Two cast levers of a robot swing side by side about one axis, each on its own reducer. A short shaft must tie them together so that neither tilts. Put z = 0 in the lower arm's middle plane. The crank carries the shaft: face at z = 14, a 35 mm pilot hole 12 mm deep, four M8 threads on 74 mm. The arm holds a sealed 6310 ball bearing with C4 play, 50 x 110 x 27 mm, from z = −3 to −30, and its own face is also at z = −3. The reducers already fix both levers lengthwise, and the two axes may be 0.08 mm out of line. Radial load is 17 kN at work and 27 kN in an emergency stop, over 120° of swing. 150 a year.

Since the reducers hold both levers lengthwise, this shaft must not do so again. Its journal is 49.97 mm, a slip fit in the bearing, and its 58 mm shoulder stops 1 mm short of the inner ring. It can float. The fit also lets the two axes part by 0.015 mm, and the bearing's C4 play by up to 0.025 mm more: at best half of the 0.08 mm. The rest would press on the bearing, so the levers are lined up to 0.02 mm as they are fitted, within the slip of the reducers' pilots. First each lever is turned on its own reducer under a dial gauge. It is shifted until the arm's empty bearing seat, or the shaft's journal on the crank, runs true to 0.01 mm, which is 0.005 mm off centre, and is then screwed to its reducer. Next the shaft goes into its bearing, with the screws that hold the reducers to the robot still loose and both levers in mid-swing. A dial gauge on the arm reads the crank's free play, up and down and to and fro; the crank is set within 0.01 mm of the middle, and the screws are tightened. Over the swing that makes 0.01 + 0.005 + 0.005 = 0.02 mm. Even the tightest C4 bearing allows this: of its 0.030 mm of play the press fit in the arm takes about 0.012 mm, and half of the rest, with the journal's 0.015 mm, is 0.024 mm.

A 94 mm flange, 14 mm thick, fits the 17 mm gap and leaves 3 mm to the arm. Four M8 screws are sunk into it from the bearing's side. Their friction holds only about 16 kN, so a 35 mm pilot, 10 mm long, takes the rest; even all 27 kN would shear it at just 28 MPa.

Bending is light because the bearing sits close: 27 kN x 14.5 mm at the 50 mm journal gives 32 MPa. I turn it from 42CrMo4 bar, which resists denting at the pilot and the journal. Everything is round except the screw holes, so turning from both ends and one drilling step finish it.

CAD program (OpenSCAD, mm):

```openscad
// Support shaft.

$fn = 192;
eps = 0.01;

STOCK = 3;  // on cast faces that are machined
SLIP = 0.03;
CLEARANCE = 9;
COUNTERBORE = 14.5;
PIN_D = 35;
SUPPORT_BEARING_BORE = 50;
SUPPORT_BEARING_WIDTH = 27;
SUPPORT_BOLTS_SIZE = 8;  // metric size
SUPPORT_BOLTS_CIRCLE = 74;  // bolt circle
SUPPORT_BOLTS_COUNT = 4;
SUPPORT_BOLTS_START = 45;  // first angle
SUPPORT_END = -STOCK - SUPPORT_BEARING_WIDTH;
CRANK_PAD = 14;

// The journal's slip and the bearing's C4 play take 0.024 of offset at least; the levers are lined up to 0.02 as they are fitted
journal_r = (SUPPORT_BEARING_BORE - SLIP) / 2;
shoulder_r = 58 / 2;
flange_r = 94 / 2;
pin_r = (PIN_D - SLIP) / 2;
pin_end = 24;
end_chamfer = 1;
flange_chamfer = 0.5;

// A turned profile as points (radius, z), with its chamfers.
SUPPORT_SHAFT = [
    [0, SUPPORT_END],
    [journal_r - end_chamfer, SUPPORT_END],
    [journal_r, SUPPORT_END + end_chamfer],
    [journal_r, -2],
    [shoulder_r, -2],
    [shoulder_r, 0],
    [flange_r - flange_chamfer, 0],
    [flange_r, flange_chamfer],
    [flange_r, CRANK_PAD - flange_chamfer],
    [flange_r - flange_chamfer, CRANK_PAD],
    [pin_r, CRANK_PAD],
    [pin_r, pin_end - end_chamfer],
    [pin_r - end_chamfer, pin_end],
    [0, pin_end]
];

// The depth of a counterbore that hides a cap screw's head.
function sink(size) = size + 0.5;

module screw_hole(through, sunk) {
    translate([0, 0, -eps])
        cylinder(d = CLEARANCE, h = through + 2 * eps);
    translate([0, 0, -eps])
        cylinder(d = COUNTERBORE, h = sunk + eps);
}

module screw_circle(through, sunk) {
    for (k = [0 : SUPPORT_BOLTS_COUNT - 1])
        rotate([0, 0, SUPPORT_BOLTS_START + 360 * k / SUPPORT_BOLTS_COUNT])
            translate([SUPPORT_BOLTS_CIRCLE / 2, 0, 0])
                screw_hole(through, sunk);
}

difference() {
    rotate_extrude()
        polygon(SUPPORT_SHAFT);
    screw_circle(CRANK_PAD, sink(SUPPORT_BOLTS_SIZE));
}
```
